One beam on each side of a field robot joins the front and rear legs and rocks about its middle. Positions are from the middle of its axis.

- Steering axes at ±615 mm. A steering block at each end has a tail 73.6 wide and 71.8 high that reaches 100 mm inboard of the axis. Its M6 threads are in both sides, 47 and 79 mm inboard, 22 above and below the beam's axis.
- A cover at each end takes one M4 screw from above, 46 mm inboard of the steering axis.
- A yoke plate lies on top, with M6 screws at ±50 along and ±20 across. Each may pull 5.6 kN.
- Two 10 mm cable looms enter from below at ±30 and run, protected, to the ends.
- Each wheel brings 613 N of weight and 309 N m of twist.
- Outdoors; 20 a year.

Twist and hidden cables both call for a closed section. A square tube of 80 × 80 × 3 is 74 mm inside, so the steering blocks slide in with 0.2 mm a side. Stock tube varies by more than that, so the bore of each lot is gauged and the blocks are milled to suit. The twist gives 309,000 / (2 × 77² × 3) = 9 MPa and the weight about 20 MPa, so the blocks set the size.

The tube is 1,164 long and ends 33 mm short of each steering axis. Eight 6.6 mm holes at each end take the block's screws.

A 3 mm wall holds only three turns of an M6 thread, too few for 5.6 kN. The yoke's four places are therefore 12.1 mm holes through top and bottom, chamfered to 15, for tapped bosses welded in at both ends. Two 20 mm holes underneath take cable grommets.

It is sawn from stock tube, and the weld seam inside is ground flush for 70 mm from each end, since the blocks reach 67 mm in. It is then drilled in a jig, the bosses are welded in and dressed flush, and it is powder coated with their threads plugged and the same 70 mm masked inside. The steel left bare there gets a thin coat of zinc primer against rust, which takes about 0.03 of the 0.2 mm a side.

CAD program (CadQuery, mm):

```python
"""Beam."""

import cadquery as cq

CLEAR = {3: 3.4, 4: 4.5, 5: 5.5, 6: 6.6, 8: 9}  # ISO 273, medium
WHEELBASE = 1230
BEAM = 80
BEAM_WALL = 3
BEAM_R = 6
SEAM = 33  # from the kingpin back to the tube's end
BEAM_L = WHEELBASE - 2 * SEAM
HEAD_SCREW_X, HEAD_SCREW_OFF = (-47, -79), 22
TONGUE_SCREW = 13
GROMMET_HOLE = 20
BEAM_CABLE_X = 30
YOKE_SCREWS = [(x, y) for x in (-50, 50) for y in (-20, 20)]
BOSS_D, BOSS_CHAMFER = 12, 15  # tapped bosses for the yoke, welded through the beam and dressed flush

HEAD_SCREWS = [(end * (WHEELBASE / 2 + x), side * HEAD_SCREW_OFF) for end in (-1, 1) for x in HEAD_SCREW_X for side in (-1, 1)]

beam = (
    cq.Workplane("XY")
    .box(BEAM_L, BEAM, BEAM)
    .edges("|X")
    .fillet(BEAM_R)
    .faces("<X or >X")
    .shell(-BEAM_WALL)
)

# head screws, through both side walls
beam = (
    beam.faces(">Y")
    .workplane(origin=(0, 0, 0))
    .pushPoints(HEAD_SCREWS)
    .hole(CLEAR[6])
)

# tongue screws, in the top wall
beam = (
    beam.faces(">Z")
    .workplane(origin=(0, 0, 0))
    .pushPoints([(end * (BEAM_L / 2 - TONGUE_SCREW), 0) for end in (-1, 1)])
    .hole(CLEAR[4], BEAM_WALL)
)

# yoke bosses, in the top and bottom walls
for side in (">Z", "<Z"):
    beam = (
        beam.faces(side)
        .workplane(origin=(0, 0, 0))
        .pushPoints(YOKE_SCREWS)
        .cskHole(BOSS_D + 0.1, BOSS_CHAMFER, 90, BEAM_WALL)
    )

# cable grommets, in the bottom wall
beam = (
    beam.faces("<Z")
    .workplane(origin=(0, 0, 0))
    .pushPoints([(end * BEAM_CABLE_X, 0) for end in (-1, 1)])
    .hole(GROMMET_HOLE, BEAM_WALL)
)

result = beam
```
